Sealed lower box of a pool cleaner's drive, holding a lithium battery and two motors. Origin: middle of the pump axis; x along it, z up, mm. 50,000 a year.

- 2 m of water: 0.02 MPa. Self-extinguishing.
- Motors Ø36, end to end on the axis, carried by end caps at x ±70: spigot Ø42.7, O-ring 42.5 × 2 just inside the mouth, four 3.5 screws on radius 29 at 45°.
- Battery 56 × 68 × 37 high, underside z 20, held against shaking.
- Lid at z 62, sealed by a 3 mm cord; ten 3.5 screws at (±20, ±64.5), (±62, ±38), (±62, 0); fits one way only.
- Board carrier at z 59.6: 2.9 screws at (44, −29), (−44, 29); fits one way only, by a key in the notch of its −y edge, x −14 to 14. The notch of its +y edge runs from x −4 to 12.
- Sensor 6 × 3 × 16 upright at (9, 50.3), z 12.
- Hangs from shell bosses Ø8.4 at (±51, ±60), tips z 60.5; 4.2 screws from below.
- A moving rod passes at y 65, z 8 to 26.

A lithium pack in a sealed box needs a flame-rated plastic that also takes screws and knocks: PC-ABS V0, injection moulded with 3 mm walls.

The box is 110 × 114 mm at the lid, with 26 mm corners so that the sealing cord lies in an easy curve. Its 53 mm high sides carry the depth with 0.5 · 0.02 · (53/3)² = 3 MPa.

Below it a trough joins two round tubes of 43 mm bore, formed by end slides. Each mouth has a gland behind a 20° lead-in that is wider than the ring, so the ring is not cut on entry.

The lid's groove is 2.25 mm deep: the 3 mm cord is squeezed by a quarter. All lid screws and mounting ears lie outside it. Two dowels, 8 mm off centre, let the lid fit one way only.

Ribs cradle the battery, and a small well holds the sensor close to the wall nearest the rod.

The part in CadQuery (millimetres):

```python
"""Drive housing. Here z counts from the ground under the cleaner: the pump axis, the brief's z 0, lies at PUMP_Z."""

import math
import cadquery as cq

WALL = 3
RIB = 1.8
DRAFT = 1
CORE_DRAFT = 0.6  # ribs, bosses and bores
PLAY = 0.2
GLUE = 0.15
SMALL_SCREW, SCREW, BIG_SCREW = 2.9, 3.5, 4.2  # ISO 7049 tapping screws
PILOT = {SMALL_SCREW: 2.3, SCREW: 2.8, BIG_SCREW: 3.4}
CLEAR = {SMALL_SCREW: 3.2, SCREW: 4, BIG_SCREW: 4.8}
BOSS = {SMALL_SCREW: 6, SCREW: 7, BIG_SCREW: 8.4}
BOTH = (1, -1)
PUMP_Z = 123
MOUNT_X = 51
MOUNT_Y = 60
MOUNT_PILOT = 1.5
MOUNT_PLAY = 0.3
BOX_X = 55
BOX_Y = 57
BOX_R = 26
BOX_FLOOR = 132
JOINT_Z = 185
FLANGE_W = 5
FLANGE_T = 4.5
SIDE_SCREW = (20, 64.5)
END_SCREW = (62, 38)
LID_SCREWS = [(sx * x, sy * y) for x, y in (SIDE_SCREW, END_SCREW) for sx in BOTH for sy in BOTH] + [(s * END_SCREW[0], 0) for s in BOTH]
DOWEL_X, DOWEL_Y, DOWEL_D = -8, 64, 3  # off centre, so that the lid fits one way only
LID_CORD, LID_SQUEEZE, LID_GROOVE_W = 3, 0.75, 3.9
THIN_CORD = 2
SQUEEZE = 0.8
TUBE_R, TUBE_BORE_R, TUBE_ROOT, TUBE_END, LUG_CIRCLE_R = 25.2, 21.5, 53, 70, 29
GLAND_LEAD = 2.1
GLAND_W = 2.8
BATTERY_X = 28
BATTERY_Y = 34
BATTERY_Z = 143
BATTERY_RIB_X, BATTERY_RIB_Y = 17, 28
PROBE_X = 9
PROBE_Y = 50.3
PROBE_W = 6
PROBE_T = 3
CARRIER_T = 2.2
CARRIER_SCREWS, CARRIER_KEY_X = ((44, -29), (-44, 29)), 8

UP = (0, 0, 1)
DOWN = (0, 0, -1)
FORE = (1, 0, 0)
FAR = (0, 1, 0)
PUMP = cq.Location(cq.Plane((0, 0, PUMP_Z), FAR, FORE))  # carries the pump's round pieces, which are drawn about Z


def taper(length, angle=DRAFT):
    return length * math.tan(math.radians(angle))


def polar(r, angle):
    return r * math.cos(math.radians(angle)), r * math.sin(math.radians(angle))


def rounded(half_x, half_y, r):
    sketch = cq.Sketch().rect(2 * half_x, 2 * half_y)
    return sketch.vertices().fillet(r) if r else sketch


def block(half_x, half_y, z0, z1, draft=DRAFT, r=0, at=(0, 0)):
    """A drafted block that has these sizes at z0 and shrinks toward z1."""
    less = taper(abs(z1 - z0), draft)
    far_end = rounded(half_x - less, half_y - less, r and r - less).moved(cq.Location((0, 0, z1 - z0)))
    return cq.Workplane("XY", origin=(*at, z0)).placeSketch(rounded(half_x, half_y, r), far_end).loft(ruled=True)


def turned(points):
    """A body of revolution about Z, from (radius, height)."""
    return cq.Workplane("XZ").polyline(points).close().revolve(360, (0, 0, 0), (0, 1, 0)).val()


def post(tip, way, d, length, draft=CORE_DRAFT):
    """A drafted round that is d across at its tip and grows toward its root."""
    return cq.Solid.makeCone(d / 2, d / 2 + taper(length, draft), length, cq.Vector(tip), cq.Vector(way))


def pilot(mouth, way, screw, depth):
    """The cored, drafted hole for a tapping screw."""
    way = cq.Vector(way)
    return post(cq.Vector(mouth) + way * depth, way * -1, PILOT[screw] - 2 * taper(depth, CORE_DRAFT), depth)


def rib(points, plane, t=RIB, tip=None, along=1):
    """A rib of this outline, t thick at its tip and drafted along the plane's first (0) or second (1) axis."""
    tip = max(p[along] for p in points) if tip is None else tip
    sides = [
        cq.Wire.makePolygon(
            [plane.toWorldCoords((*p, s * (t / 2 + taper(abs(p[along] - tip), CORE_DRAFT)))) for p in points],
            close=True,
        )
        for s in BOTH
    ]
    return cq.Solid.makeLoft(sides, True)


def at_x(x):
    """The plane across the robot at x, with y and z as its axes."""
    return cq.Plane.named("YZ", (x, 0, 0))


def at_y(y):
    """The plane along the robot at y, with x and z as its axes."""
    return cq.Plane.named("XZ", (0, y, 0))


def ends(*shapes):
    """The shapes, and the same at the robot's other end."""
    half_turn = cq.Location((0, 0, 0), UP, 180)
    return cq.Workplane("XY").newObject([*shapes, *(s.moved(half_turn) for s in shapes)])


def corners(*shapes):
    """The shapes in all four quarters."""
    return ends(*shapes, *(s.mirror("XZ") for s in shapes))


def boss_socket(screw, depth, through, play=0.15):
    """A screw hole under a chamfered socket, whose mouth is at z = 0 and which locates that screw's boss."""
    r, hole = BOSS[screw] / 2 + play, CLEAR[screw] / 2
    return turned([(0, -through), (hole, -through), (hole, -depth), (r, -depth), (r, -0.5), (r + 0.5, 0), (0, 0)])


def box_outline(grow):
    return rounded(BOX_X + grow, BOX_Y + grow, BOX_R + grow)


def housing_body(inset):
    """The battery box on its motor trough."""
    r = TUBE_R - inset * (TUBE_R - TUBE_BORE_R) / WALL
    y, z = polar(r, -2)
    limit = block(BOX_X - inset, BOX_Y, JOINT_Z, PUMP_Z - 30) if inset else block(TUBE_ROOT, BOX_Y, JOINT_Z, PUMP_Z - 30, 0)
    trough = (
        cq.Workplane("YZ")
        .moveTo(y, PUMP_Z + z)
        .threePointArc((0, PUMP_Z - r), (-y, PUMP_Z + z))
        .lineTo(-y - taper(15, 2), PUMP_Z + z + 15)
        .lineTo(y + taper(15, 2), PUMP_Z + z + 15)
        .close()
        .extrude(BOX_X, both=True)
        .intersect(limit)
    )
    return block(BOX_X - inset, BOX_Y - inset, JOINT_Z, BOX_FLOOR + inset, DRAFT, BOX_R - inset).union(trough)


LUGS = [polar(LUG_CIRCLE_R, 45 + 90 * k) for k in range(4)]
SPIGOT_GAP = 0.15
GLAND_R = TUBE_BORE_R - SPIGOT_GAP - 0.05 + THIN_CORD * SQUEEZE


def tube_bore():
    """With the gland for the end cap's ring, behind a 20 degree lead-in that is wider than the ring."""
    inner, lead, floor = BOX_X - WALL - 3, TUBE_END - GLAND_LEAD, TUBE_END - GLAND_LEAD - GLAND_W
    return turned([(0, inner), (TUBE_BORE_R - 0.17, inner), (TUBE_BORE_R, floor), (GLAND_R, floor), (GLAND_R, lead), (GLAND_R + taper(GLAND_LEAD, 20), TUBE_END), (0, TUBE_END)]).moved(PUMP)


CARRIER_Z = JOINT_Z - CARRIER_T - PLAY

floor, under = BOX_FLOOR + WALL, JOINT_Z - FLANGE_T
part = housing_body(0)

# flange with ribbed screw lugs, the lid's dowels and mounting ears
part = part.union(block(BOX_X + FLANGE_W, BOX_Y + FLANGE_W, JOINT_Z, under, DRAFT, BOX_R + FLANGE_W))
for x, y in LID_SCREWS:
    if y:
        part = part.union(post((x, y, JOINT_Z - 12), UP, BOSS[SCREW] + 0.4, 12))
for plane, reach, root in ((at_x(SIDE_SCREW[0]), SIDE_SCREW[1], BOX_Y - 2), (at_y(END_SCREW[1]), END_SCREW[0], BOX_X - 3)):
    part = part.union(corners(rib([(root, JOINT_Z - 11.5), (reach, JOINT_Z - 11.5), (reach, under + 1), (root, under + 1)], plane, tip=JOINT_Z - 11.5)))
tip = END_SCREW[0] + BOSS[SCREW] / 2 + 0.2
part = part.union(ends(rib([(BOX_X - 2, JOINT_Z - 7.7), (tip, JOINT_Z - 7.5), (tip, JOINT_Z), (BOX_X - 2, JOINT_Z)], at_y(0), BOSS[SCREW] + 0.2, tip, 0)))
dowel = turned([(0, JOINT_Z), (DOWEL_D / 2, JOINT_Z), (DOWEL_D / 2, JOINT_Z + 2.8), (DOWEL_D / 2 - 0.7, JOINT_Z + 3.8), (0, JOINT_Z + 3.8)])
for y in (s * DOWEL_Y for s in BOTH):
    part = part.union(post((DOWEL_X, y, under), UP, DOWEL_D + 4, FLANGE_T, DRAFT))
    part = part.union(cq.Workplane(obj=dowel.moved(cq.Location((DOWEL_X, y, 0)))))
part = part.union(corners(post((MOUNT_X, MOUNT_Y, under), UP, 13, FLANGE_T, DRAFT), post((MOUNT_X - 3.5, MOUNT_Y - 4.5, under), UP, 15, FLANGE_T, DRAFT)))

# motor tube with lugs for the end caps
length = TUBE_END - TUBE_ROOT
part = part.union(
    ends(
        post((0, 0, TUBE_END), DOWN, 2 * TUBE_R + 0.2, length).moved(PUMP),
        *(post((x, y, TUBE_END), DOWN, BOSS[SCREW] + 1, length).moved(PUMP) for x, y in LUGS),
    )
)
part = part.cut(housing_body(WALL)).cut(ends(tube_bore()))

# ribs that cradle the battery; the board carrier's key and bosses, which are cored from both ends; the sensor's well
cradle = [(TUBE_R - 1, floor - 1), (BOX_Y - 2, floor - 1), (BOX_Y - 2, CARRIER_Z), (BOX_Y - 7, CARRIER_Z), (BOX_Y - 8, BATTERY_Z + 20), (BATTERY_Y + 0.7, BATTERY_Z + 20), (BATTERY_Y + 0.3, BATTERY_Z), (TUBE_R - 0.5, BATTERY_Z)]
fence = [(BATTERY_X + 0.3, floor - 1), (BOX_X - 2, floor - 1), (BOX_X - 2, BATTERY_Z + 8), (BATTERY_X + 4, BATTERY_Z + 20), (BATTERY_X + 0.8, BATTERY_Z + 20)]
part = part.union(corners(rib(cradle, at_x(BATTERY_RIB_X), 1.6), rib(fence, at_y(BATTERY_RIB_Y), 1.6)))
key = [(2 - BOX_Y, floor - 1), (8 - BOX_Y, floor - 1), (7 - BOX_Y, JOINT_Z - 0.5), (2 - BOX_Y, JOINT_Z - 0.5)]
part = part.union(rib(key, at_x(CARRIER_KEY_X), 1.6))
for x, y in CARRIER_SCREWS:
    part = part.union(post((x, y, CARRIER_Z), DOWN, BOSS[SMALL_SCREW] + 0.6, CARRIER_Z - floor + 1, DRAFT))
for x, y in CARRIER_SCREWS:
    part = part.cut(pilot((x, y, CARRIER_Z), DOWN, SMALL_SCREW, 9))
    part = part.cut(post((x, y, CARRIER_Z - 12), DOWN, 3, CARRIER_Z - 12 - BOX_FLOOR))
part = part.union(block(PROBE_W / 2 + RIB, PROBE_T / 2 + RIB + 0.5, floor - 1, floor + 10, CORE_DRAFT, 0, (PROBE_X, PROBE_Y + 0.5)))

joint = cq.Workplane("XY", origin=(0, 0, JOINT_Z))
groove = (
    joint.placeSketch(box_outline(0.5 + LID_GROOVE_W / 2))
    .extrude(-LID_CORD * LID_SQUEEZE, combine=False)
    .cut(joint.placeSketch(box_outline(0.5 - LID_GROOVE_W / 2)).extrude(-LID_CORD, combine=False))
)
socket = boss_socket(BIG_SCREW, MOUNT_PILOT, FLANGE_T, MOUNT_PLAY).moved(cq.Location((MOUNT_X, MOUNT_Y, JOINT_Z)))
part = part.cut(groove)
part = part.cut(block((PROBE_W + GLUE) / 2, (PROBE_T + GLUE) / 2, floor, floor + 11, -CORE_DRAFT, 0, (PROBE_X, PROBE_Y)))
for x, y in LID_SCREWS:
    part = part.cut(pilot((x, y, JOINT_Z), DOWN, SCREW, 12))
part = part.cut(corners(socket))
part = part.cut(ends(*(pilot((x, y, TUBE_END), DOWN, SCREW, 13).moved(PUMP) for x, y in LUGS)))

result = part
```
